A robot's metal flank panel stands clear of the torso frame, with a computer and its cooling air in between. Please design the spacer at the panel's upper fixing.

- Take the frame's outer face as zero. It has an M6 thread there.
- The panel's seat is parallel to it, 61 mm out.
- One M6 screw passes from outside, through panel and spacer, into the frame. It clamps with about 5 kN, which is far more than the panel's own weight puts on the joint.
- The computer's edge is 26 mm below the screw axis. Keep within 20 mm of that axis.

The robot works indoors. There are two of these in each, so 100 a year.

The screw does the holding, so this only has to be a stiff tube of the right length. It is turned from 6061 bar, 14 mm in diameter and 61 mm long, with a 6.6 mm bore that clears the M6 screw.

The chamfered ends bear the clamp force on π/4 x (13² - 7.6²) = 87 mm², which gives 57 MPa, well inside what 6061 bears. A 14 mm end also gives the panel a wider seat than the screw alone would, and leaves 19 mm to the computer for air.

Both ends are faced square, so the panel sits parallel to the frame. They have 0.5 mm chamfers, which let the screw find the bore when the panel hides it.

The part in CadQuery (millimetres):

```python
"""Upper side post. Holds the silver side off its frame"""

import cadquery as cq

CLEAR = {2: 2.4, 2.5: 2.9, 3: 3.4, 4: 4.5, 5: 5.5, 6: 6.6, 8: 9}

SHOULDER = cq.Vector(204, 0, 1417)
drop = 62  # from the hinge axis down to the foot's face
length = 58
FRAME_X = SHOULDER.x - drop - length
POST_X = (145, 130)

k = 0
inside = CLEAR[6]
outside = 14
z0 = 0
z1 = POST_X[k] - FRAME_X
edge = 0.5

ring = (
    cq.Workplane("XY", origin=(0, 0, z0))
    .circle(outside / 2)
    .circle(inside / 2)
    .extrude(z1 - z0)
    .edges("%CIRCLE")
    .chamfer(edge)
)

result = ring
```
